A marker light shines out through the white flank of a patrol robot. This part is what people see of it, and it also closes the opening.

- The flank is a 3 mm ABS panel with a slot 119 x 10 mm, corners of 3.5 mm radius. Its skin is straight from bottom to top, where it leans inward by 9 degrees, and bowed lengthwise, to a radius of about 3,800 mm. The slot is cut level through it, and its size is given as seen from the side.
- Seen from outside, the light should be flush with the paint, with an even gap.
- The light source is a potted LED bar, 76 x 12 x 2 mm, which needs a flat seat behind the slot.
- Full sun, rain and hosing; no water may pass.
- It goes in from inside the panel.
- One per robot, 100 a year.

At 100 a year a clear moulding would not repay its tool, so the lens is printed in tinted resin. Resin yellows in the sun; a clear lacquer with a UV absorber covers it, with the glue faces masked.

The front is 118 x 9 mm, which leaves a gap of 0.5 mm round the slot. Its face is cut to the panel's own curve, because a flat face would be out by almost 0.5 mm between the middle and the ends of this length.

Behind the panel it widens to a flange of 126 x 17 mm. The flange stops the lens at the right depth and gives the glue a closed ring, which keeps water out. A 0.1 mm glue line is allowed for. The back is one flat face 7 mm under the paint. It is 17 mm high, so the 12 mm LED bar sits on it fully.

The part in CadQuery (millimetres):

```python
"""Left rear lens, drawn in its place on the robot: x runs rearward from the middle of the wheelbase, the left side is -y, and the floor is z = 0."""

import math
import cadquery as cq

WALL = 3  # formed panels
BOND = 0.1  # glue line
SILL_Z = 81
WAIST_Z, BROW_Z = 228, 400  # the two levels at which the flank is given
WAIST_BOW, BROW_BOW = (246, 50, 7600), (218.5, 90, 5400)  # half width, x of the widest place, twice the radius
WAIST_CREASE = ((-304, 203), (50, 229), (330, 221))  # x, z
NOSE_X = -367
NOSE_CREASE_Z = 148
NOSE_LEAN = 0.135
NOSE_R = 1500
NOSE_HALF, NOSE_TAPER = 172, 0.13  # half width of the front face at its crease, and how it narrows upward
TAIL_X, TAIL_CREASE_Z, TAIL_LEAN, TAIL_R = 358, 172, 0.23, 3500
TAIL_CHAMFER = 10
CORNER_RADII = (40, 16, 7, 7)  # in plan, from the nose to the tail
LIGHT_STRIPS, LIGHT_L, LIGHT_W = ((-200, 225, 5.5), (196, 238, -1)), 118, 9  # x, z, slope
LENS_BACK = 7  # depth of the flat behind a lamp lens


def oblong_prism(length, width, radius, at, turn):
    """A rounded bar through the left flank, drawn in side view."""
    return (
        cq.Workplane("XZ", origin=(at[0], -200, at[1]))
        .transformed(rotate=(0, 0, turn))
        .rect(length, width)
        .extrude(100)
        .edges("|Y")
        .fillet(radius)
    )


def flank_y(x, z):
    low, high = (half - (x - widest) ** 2 / bow for half, widest, bow in (WAIST_BOW, BROW_BOW))
    return low + (high - low) * (z - WAIST_Z) / (BROW_Z - WAIST_Z)


def nose_x(y, z):
    return NOSE_X + y * y / (2 * NOSE_R) + NOSE_LEAN * (z - NOSE_CREASE_Z)


def tail_x(y, z):
    return TAIL_X - y * y / (2 * TAIL_R) - TAIL_LEAN * (z - TAIL_CREASE_Z)


def plan(z, depth, nose, flank, tail):
    """The body in plan: a bowed nose, flanks and tail, and four bevelled corners. nose, tail: (x in the middle, half width); flank: three points."""
    front = (nose[0] + nose[1] ** 2 / (2 * NOSE_R), nose[1])
    rear = (tail[0] - tail[1] ** 2 / (2 * TAIL_R), tail[1])

    def left(p):
        return (p[0], -p[1])

    outline = (
        cq.Workplane("XY")
        .moveTo(*left(front))
        .threePointArc((nose[0], 0), front)
        .lineTo(*flank[0])
        .threePointArc(flank[1], flank[2])
        .lineTo(*rear)
        .threePointArc((tail[0], 0), left(rear))
        .lineTo(*left(flank[2]))
        .threePointArc(left(flank[1]), left(flank[0]))
        .close()
        .val()
    )
    face = cq.Face.makeFromWires(outline)
    for corner, radius in zip((front, flank[0], flank[2], rear), CORNER_RADII):
        face = face.fillet2D(radius, [v for v in face.Vertices() if math.dist((v.X, abs(v.Y)), corner) < 0.01])
    edge = face.outerWire()
    if depth:
        edge = edge.offset2D(-depth * 1.015)[0]
    return edge.translate(cq.Vector(0, 0, z))


def upper_plan(z, depth):
    half = flank_y(tail_x(WAIST_BOW[0], z), z) - TAIL_CHAMFER + 1
    xs = (WAIST_CREASE[0][0], WAIST_CREASE[1][0], tail_x(half, z) - TAIL_CHAMFER)
    return plan(
        z,
        depth,
        (nose_x(0, z), NOSE_HALF - NOSE_TAPER * (z - NOSE_CREASE_Z)),
        [(x, flank_y(x, z)) for x in xs],
        (tail_x(0, z), half),
    )


def upper_body(depth):
    return cq.Solid.makeLoft([upper_plan(z, depth) for z in (SILL_Z - 16, BROW_Z + 40)], True)


def light_seat(k, side=-1):
    """The flat behind a side light, facing inward."""
    x, z, slope = LIGHT_STRIPS[k]
    out = cq.Vector(
        flank_y(x - 0.5, z) - flank_y(x + 0.5, z),
        side,
        flank_y(x, z - 0.5) - flank_y(x, z + 0.5),
    ).normalized()
    along = cq.Vector(math.cos(math.radians(slope)), 0, math.sin(math.radians(slope)))
    return cq.Plane(
        origin=cq.Vector(x, side * flank_y(x, z), z) - out * LENS_BACK,
        xDir=along - out * along.dot(out),
        normal=out * -1,
    )


k = 1

x, z, slope = LIGHT_STRIPS[k]
lens = oblong_prism(LIGHT_L, LIGHT_W, 3, (x, z), slope).intersect(cq.Workplane(obj=upper_body(0)))
flange = oblong_prism(LIGHT_L + 8, LIGHT_W + 8, 4, (x, z + 1), slope).intersect(
    cq.Workplane(obj=upper_body(WALL + BOND))
)
behind = cq.Workplane(light_seat(k)).rect(200, 60).extrude(60)

result = lens.union(flange).cut(behind)
```
